The electrical cabinet of a battery-powered lifter needs a top that also carries its vacuum pump.

Datum: the middle of the cabinet's rear outer face; x right, y forward.
- Cabinet shell: 1.5 mm steel sheet, 274 mm wide and 174 mm deep outside. Its sides end at the front in lips turned 15 mm inward.
- Door gasket: 8 mm wide, starting 3 mm inside the cabinet's outer edge. It needs a flat front face across the top.
- Pump: 3.3 kg, on four rubber mounts held by M4 screws, 74 x 72 mm apart around (0, 85).
- Cable gland M25 at (113, 132); tube gland M16 at (110, 35).
- Rain and dust; the lifter may lie in any position in transport.
- Quantity: 300 a year.

A flat sheet with one fold does this job. I use 1.5 mm DC01, the same gauge as the shell, so the two weld together easily.

The flat part is 270.5 mm wide and lies between the shell's side walls. At the front it folds into a 15 mm lip, which closes the frame for the door gasket. After the bend some 12 mm of flat remain, enough for the gasket's 8 mm. The lip also stiffens the front edge beside the pump.

The lip is 243 mm long, which leaves 0.5 mm to each side lip of the shell. Small reliefs at its ends keep the bend from tearing, and the corner welds fill them.

The room between the side walls and from the rear wall to the side lips measures 271 x 171 mm. A flat part of that size would have no play for the shell's folding tolerances. Mine measures 270.5 x 170.5 mm, which leaves 0.25 mm at its side edges, its rear edge and the short front edges beside the lip, so that it drops in; the weld bridges that gap.

The laser cuts every hole with the outline: 25.3 and 16.3 mm for the glands, and four of 4.5 mm for the pump's screws.

The part in CadQuery (millimetres):

```python
"""Cabinet roof, drawn upside down: z = 0 is its outer face, and z points down into the cabinet. x is to the right as seen from the door."""

import cadquery as cq

DOOR_W = 280
CABINET_D = 180
SHEET, BEND_R, LIP = 1.5, 1.5, 15
BODY_W = DOOR_W - 6
BODY_D = CABINET_D - 6
FOLD = SHEET + BEND_R
PLAY = 0.25  # at each edge of the flat part, so that it drops into the folded shell; the weld bridges it
SMALL_HOLE = 16.3
GLAND_HOLE = 25.3
M4_HOLE = 4.5
PUMP_GLAND_AT, TANK_GLAND_AT, PUMP_DEPTH, PUMP_FEET = (113, 132), (110, 35), 85, (74, 72)

TAB_HALF = BODY_W / 2 - LIP - 0.5

# The flat part of the roof, with a relief at each end of its lip, which the corner weld fills.
relief = (
    cq.Workplane("XY")
    .center(0, BODY_D)
    .rect(2 * (TAB_HALF + SHEET), 2 * (FOLD + SHEET))
    .extrude(SHEET)
)
flat = (
    cq.Workplane("XY")
    .center(0, BODY_D / 2)
    .rect(BODY_W - 2 * (SHEET + PLAY), BODY_D - 2 * (SHEET + PLAY))
    .extrude(SHEET)
    .edges("|Z")
    .fillet(BEND_R)
    .cut(relief)
)
flat = (
    flat.faces(">Z")
    .workplane(origin=(0, 0, SHEET))
    .pushPoints([PUMP_GLAND_AT])
    .hole(GLAND_HOLE)
    .pushPoints([TANK_GLAND_AT])
    .hole(SMALL_HOLE)
    .pushPoints([(0, PUMP_DEPTH)])
    .rect(*PUMP_FEET, forConstruction=True)
    .vertices()
    .hole(M4_HOLE)
)

# The section of the folded lip
lip = (
    cq.Workplane("YZ")
    .moveTo(BODY_D - 2 * FOLD, 0)
    .lineTo(BODY_D - FOLD, 0)
    .tangentArcPoint((FOLD, FOLD))
    .lineTo(BODY_D, LIP)
    .lineTo(BODY_D - SHEET, LIP)
    .lineTo(BODY_D - SHEET, FOLD)
    .tangentArcPoint((-BEND_R, -BEND_R))
    .lineTo(BODY_D - 2 * FOLD, SHEET)
    .close()
    .extrude(TAB_HALF, both=True)
)

result = flat.union(lip)
```
